Behind the console of a robotic mower, between the two horns of its top cover, the shell is open to view. Design the piece that closes this place.

Datum: x from the centre line, y toward the tail, z from the ground. The shell has a trough here. Its floor starts at y = 42, z = 210.4 and falls 12.5° toward the tail, where it ends near y = 96. Its side walls stand a little under 1 mm inside the horns' edges. Ahead of it the console's opening runs on, and the piece should reach forward to about y = 25 to cover its edge. The horns' inner edges run from (±53, 48) to (±84, 88).

Two wells, 12 mm across, lie at (±36, 64) with floors at z = 198. A 3.9 mm thread-forming screw comes up 10 mm through each.

The piece must shed rain to the tail, match the horns in height at their front, about z = 218, and stand sun and a hand leaning on it. The shell moves with it. 30,000 a year.

It is a visible outdoor piece, so I mould it in ASA with a 3.2 mm wall.

In plan it fills the space between the horns: 102 mm wide at the front, 158 mm behind, and about 86 mm long. That leaves some 2 mm to each horn and 1 to 1.5 mm to the trough's walls, so the edges don't rub and small moulding errors don't show.

The top rises at the front to z = 218, then falls toward the tail at about 13°, close to the slope of the trough, and rain runs off behind. The hem follows the trough's floor with a gap of 0.5 mm, and at the tail it stands out up to 15 mm past the trough's end, to y = 111. The front lip hangs down to z = 204 and hides the edge of the console's opening.

Two bosses reach into the wells down to z = 198. Their 3.2 mm holes are about 12 mm deep, which takes the 10 mm of screw. Fixed from below, the top shows no screw. The plan's corners are rounded to 10 mm and the profile to 6.

The part in CadQuery (millimetres):

```python
"""Rear bridge."""

import math
import cadquery as cq

SKIN = 3.2  # wall of shell, cover and bridge
SEAM = 0.5  # gap between cover, bridge and shell
BRIDGE_LINE = [(22, 190), (26, 209), (34, 218), (52, 216.5), (120, 201)]
BRIDGE_PLAN = [(51, 23), (51, 49), (79, 85), (77, 98), (60, 107), (30, 111)]
BRIDGE_HEM, BRIDGE_CORNER, BRIDGE_BLEND = 204, 10, 6
TROUGH, TROUGH_FALL = (42, 210.4), 12.5  # y, z and slope of the shell under the bridge
PILOT_4 = 3.2
BOSS_4 = 8.4
BRIDGE_SCREWS = [((36, 64), 198)]


def slope(degrees):
    return math.tan(math.radians(degrees))


def both(half):
    """The closed outline that a right half stands for."""
    return [*half, *((-x, y) for x, y in reversed(half))]


def moved_in(points, inset):
    """An anticlockwise polygon with every side moved in."""
    out = []
    for before, point, after in zip([points[-1], *points], points, [*points[1:], points[0]]):
        a, b = (cq.Vector(p[1] - q[1], q[0] - p[0]).normalized() for p, q in ((before, point), (point, after)))
        shift = (a + b) * (inset / (1 + a.dot(b)))
        out.append((point[0] + shift.x, point[1] + shift.y))
    return out


def outline(points, radius):
    """A flat polygon with round corners."""
    return cq.Sketch().polygon([*points, points[0]]).vertices().fillet(radius)


def side_plane(half=260.0):
    """The plane of the side outlines (y, z), out to the left of the part."""
    return cq.Workplane("YZ", origin=(-half, 0, 0))


def cone(d, z0, z1, draft, at):
    """A round of diameter d at z0, which narrows toward z1."""
    height = z1 - z0
    return cq.Solid.makeCone(d / 2, d / 2 - height * slope(draft), height, cq.Vector(*at, z0), cq.Vector(0, 0, 1))


def wall_underside(y):
    """The height of the bridge's inner face behind its crest."""
    (y0, z0), (y1, z1) = BRIDGE_LINE[-2:]
    fall = (z1 - z0) / (y1 - y0)
    return z0 + (y - y0) * fall - SKIN * math.hypot(1, fall)


def bridge_body(inset=0.0):
    foot = BRIDGE_LINE[0][1] - 2 * inset
    profile = moved_in([(BRIDGE_LINE[0][0], foot), (BRIDGE_LINE[-1][0], foot), *reversed(BRIDGE_LINE[1:])], inset)
    plan = moved_in(both(BRIDGE_PLAN), inset - 0.4)
    block = (
        cq.Workplane("XY", origin=(0, 0, 185))
        .placeSketch(outline(plan, BRIDGE_CORNER - (inset - 0.4)))
        .extrude(230 - 185, taper=1)
    )
    return side_plane().placeSketch(outline(profile, BRIDGE_BLEND - inset)).extrude(520).intersect(block)


def bridge_seat():
    """The bridge lies in the shell's trough, and hangs into the console's opening ahead of it."""
    y, z = TROUGH[0], TROUGH[1] + SEAM
    back = (y + 120, z - 120 * slope(TROUGH_FALL))
    return (
        side_plane()
        .polyline([(-20, 150), (back[0], 150), back, (y, z), (y - 3, BRIDGE_HEM), (-20, BRIDGE_HEM)])
        .close()
        .extrude(520)
    )


bridge = bridge_body().cut(bridge_body(SKIN)).cut(bridge_seat())

# screw bosses from the height foot up into the wall, and their holes
for (x, y), foot in BRIDGE_SCREWS:
    inner = wall_underside(y)
    for at in ((x, y), (-x, y)):
        bridge = bridge.union(cone(BOSS_4 - 0.6, foot, inner + SKIN / 2, -0.7, at))
        bridge = bridge.cut(cone(PILOT_4, foot, inner - 0.6, 0.5, at))

result = bridge
```
